This is the beam between a multicopter's frame and one rotor. Distances are taken from the rotor's axis, heights from the beam's own.

- Both ends enter sockets for a flat-sided section, 25 mm wide and 38 mm high, corners cut by 7 mm and rounded to a 4.5 mm radius. The outer socket stops the beam at 27 mm; the inner end lies at 335 mm.
- The inner socket is glued on and grips from 300 mm inward.
- M3 screws enter the outer end at 33 and 47 mm, 7 mm above and below the axis, from both sides. They end in 4 mm nut plates inside the walls: one is glued in, the other is the controller's plate.
- A motor controller on its plate slides in from the outer end: 12 mm thick together, 20 mm high. Leads pass beside it. An M2 countersunk screw at 40 mm, on one side, holds the plate.
- Rotor thrust: 70 N.
- 800 a year. Cost matters more than the last bit of stiffness.

The worst bending is where the inner socket begins: 70 N × 300 mm = 21 N m. In a 25 × 38 mm tube with a 1.5 mm wall that makes about 15 MPa. Phenolic laminate carries this easily and costs less than carbon. It bends more: with a modulus of about 8 GPa, the rotor rises some 3 mm at full thrust. The brief accepts that.

The 1.5 mm wall leaves 22 mm of width inside. Controller and plate take 12 mm, and the rest is free for leads. On its way in the controller passes the glued nut plate, 4 mm thick, with 6 mm to spare.

The section is not a stock one, so the tube is made to order in long lengths: laminate rolled on a mandrel and cured in a mould. As the section is constant, each piece is then simply sawn off, 308 mm long. A jig then guides the drill: four 3.4 mm holes through both walls for the M3 screws, and one countersunk 2.4 mm hole in one wall for the plate. They all lie near the rotor, where the bending moment is small.

The model, in CadQuery:

```python
"""Arm tube. x = 0 is the rotor axis, and x points away from the frame: the tube lies at negative x."""

import math
import cadquery as cq

ARM_REACH = 350
CLEAR = {2: 2.4, 2.5: 2.9, 3: 3.4, 4: 4.5, 5: 5.5}
ARM_SECTION, ARM_WALL = (25, 38, 7, 4.5), 1.5   # width, height, corner cut, corner radius
ARM_START = 15
TUBE_END, CLAMP_SCREW_X, CLAMP_SCREW_Z = -27, (-47, -33), 7
KEEPER_X = -40
KEEPER_HEAD = 4.6


def both_sides(half):
    return [*half, *((-x, *rest) for x, *rest in reversed(half))]


def octagon(section, grow=0):
    w, h, cut, r = section[0] / 2 + grow, section[1] / 2 + grow, section[2] + grow * (2 - math.sqrt(2)), section[3] + grow
    points = both_sides([(w - cut, -h), (w, cut - h), (w, h - cut), (w - cut, h)])
    return cq.Sketch().polygon([*points, points[0]]).vertices().fillet(r).reset()


def bar(section, grow=0):
    return (
        cq.Workplane("YZ", origin=(TUBE_END, 0, 0))
        .placeSketch(octagon(section, grow))
        .extrude(ARM_START - ARM_REACH - TUBE_END)
    )


side = cq.Workplane("ZX", origin=(0, ARM_SECTION[0] / 2, 0))   # local x is z, local y is x

tube = bar(ARM_SECTION).cut(bar(ARM_SECTION, -ARM_WALL))
tube = (
    tube.copyWorkplane(side)
    .pushPoints([(z, x) for x in CLAMP_SCREW_X for z in (CLAMP_SCREW_Z, -CLAMP_SCREW_Z)])
    .hole(CLEAR[3], ARM_SECTION[0])
)
tube = (
    tube.copyWorkplane(side)
    .pushPoints([(0, KEEPER_X)])
    .cskHole(CLEAR[2], KEEPER_HEAD, 90, depth=ARM_WALL)
)

result = tube
```
